- Holds down the outer ring of a thin ball bearing that carries a small robot arm's turntable.
- Datum: the bearing's axis and top face.
- Bearing: 95 mm outside. The outer ring's face runs inward to 88.2 mm, and the inner ring's face starts at 81.8 mm.
- A disc of 81.5 mm turns with the inner ring, in the same layer as this part.
- Four M3 screws stand on a 70 mm square and pull down to posts below. Their heads are 2.4 mm high.
- The arm, laid flat, sweeps 6 mm above the datum face.
- A fixed cover stands 72 mm from the axis on one side.
- The stretched arm tips the bearing with about 1.1 N m.
- Indoor use; 2,000 a year.

This is a flat clamp ring, so it is laser-cut from 2 mm 5052 aluminium, tumbled and anodised blue. It needs no bend and no machining.

The 84 mm bore does two jobs. It covers the whole 3.4 mm wide face of the outer ring, and it leaves 1.25 mm all round the turning disc and 1.1 mm to the inner ring.

Height is tight: 2 mm of plate and 2.4 mm of screw head leave 1.6 mm under the passing arm.

The screws sit 49.5 mm from the axis, just outside the bearing. Their 3.2 mm holes clear its edge by 0.4 mm. The outline is an octagon 113 mm across flats, with a flat opposite each screw, which leaves 5.4 mm of metal outside the hole. It stays well short of the cover. The eight corners are rounded to 2 mm.

The model, in CadQuery:

```python
"""Upper octagon."""

import math

import cadquery as cq

SHEET = 2
M3_HOLE = 3.2
POST_SQUARE = 70
POSTS = [(a * POST_SQUARE / 2, b * POST_SQUARE / 2) for a in (-1, 1) for b in (-1, 1)]
OCTAGON_AF = 113
UPPER_BORE = 84
bore = UPPER_BORE

half_flat = OCTAGON_AF / 2
half_side = half_flat * math.tan(math.radians(22.5))
corners = [
    (half_flat, -half_side),
    (half_flat, half_side),
    (half_side, half_flat),
    (-half_side, half_flat),
    (-half_flat, half_side),
    (-half_flat, -half_side),
    (-half_side, -half_flat),
    (half_side, -half_flat),
]

ring = (
    cq.Workplane("XY")
    .polyline(corners)
    .close()
    .extrude(SHEET)
    .edges("|Z")
    .fillet(2)
    .faces(">Z")
    .workplane(origin=(0, 0, 0))
    .hole(bore)
    .pushPoints(POSTS)
    .hole(M3_HOLE)
)

result = ring
```
